- Half of a two-piece anchor for the top of a tension spring on a UAV's nose leg. Both halves are identical and face each other across the leg.
- Leg: a round seat 25 mm in diameter and 21 mm long. At its lower end the leg steps out to 28 mm. Nothing else limits the height.
- Spring: 24 mm outside, with a hook of 4.5 mm wire that lies in the aircraft's middle plane. It hangs in front of the leg, must not rub on it, and has to be replaceable.
- Pull: 130 N at rest and 866 N at full wheel travel, downward along the leg.
- The anchor turns with the leg and must not slip round it.
- Open to rain and stones.
- 120 halves a year.

The pull is downward, so I let the leg's step carry it and use the clamp to stop rotation and tilt. At 866 N the narrow step sees under 10 MPa on average, and more at its front, since the pull lies ahead of it.

The half is cut on the laser from 12.7 mm 6061-T6 plate and drilled in a jig. The thickness matters because the spring pulls 29 mm ahead of the leg's axis and tries to tilt the collar with 25 N m. The bore takes that with about 47 MPa at its upper and lower edges, which 6061-T6 bears.

A 25 mm bore in a 55 mm outside diameter fits the seat. Each half stops 2.5 mm short of the middle plane, so the pair leaves a 5 mm slit. It lets the screws draw tight, and the 4.5 mm hook fits in it, over the front M4 screw.

That screw stands 29 mm from the axis. The spring's flank is then at 17 mm and the leg's at 14, which leaves 3 mm. The rear screw has no hook to clear, but stands at 29 too, where its nut clears the ring by 1 mm.

The lugs are 11 mm thick, with 4.2 mm holes, and the ring is 15 mm wide. An M4 screw's usual 3 N m sets both sizes, since it pulls with nearly 4 kN. On a 40 mm ring, 4 mm lugs would yield at about 900 N and bend onto the hook, and the ring itself, 7.5 mm wide, would start to yield at about 1 kN. Here the screws stand 5 mm out from the ring, and the lugs see about 80 MPa. The ring is bent over the leg at an arm of 29 mm. It is sharply curved, so it sees about 320 MPa at the bore and 190 at its outside, until the ends of the bore touch the leg and take a share. 6061-T6 yields at 276, so the bore may settle a little where it presses on the leg, but the ring's whole section would give only at about 6.8 kN. The slit closes by about 0.3 mm, which leaves the hook free. Both screws are M4x35, which reach through lugs, slit and lock nut. Taking out the front screw frees the spring.

CAD program (CadQuery, mm):

```python
"""Spring collar. One of two like halves, which two screws draw tight on the leg."""

import cadquery as cq

COLLAR_D = 55  # ring and lugs bear M4 screws at their usual 3 N m
COLLAR_T = 12.7
COLLAR_SCREWS = (-29, 29)
COLLAR_SLIT = 5
COLLAR_LUG = 11
COLLAR_SEAT = 25  # the spring draws the collar down on this seat's shoulder

COLLAR_HALF = COLLAR_SLIT / 2 + COLLAR_LUG

lug_y0 = COLLAR_SCREWS[0] - 6
lug_y1 = COLLAR_SCREWS[1] + 5

lugs = (
    cq.Workplane("XY")
    .box(2 * COLLAR_HALF, lug_y1 - lug_y0, COLLAR_T)
    .edges("|Z")
    .fillet(1)
    .translate((0, (lug_y0 + lug_y1) / 2, 0))
)
seat = cq.Workplane("XY").circle(COLLAR_SEAT / 2).extrude(COLLAR_T, both=True)
other_half = (
    cq.Workplane("XY")
    .box(60, 120, 2 * COLLAR_T)
    .translate((COLLAR_SLIT / 2 - 30, 0, 0))
)
collar_holes = (
    cq.Workplane("YZ", origin=(COLLAR_HALF, 0, 0))
    .pushPoints([(y, 0) for y in COLLAR_SCREWS])
    .circle(4.2 / 2)
    .extrude(-(COLLAR_LUG + 3))
)

result = (
    cq.Workplane("XY")
    .circle(COLLAR_D / 2)
    .extrude(COLLAR_T / 2, both=True)
    .union(lugs)
    .cut(seat)
    .cut(other_half)
    .cut(collar_holes)
)
```
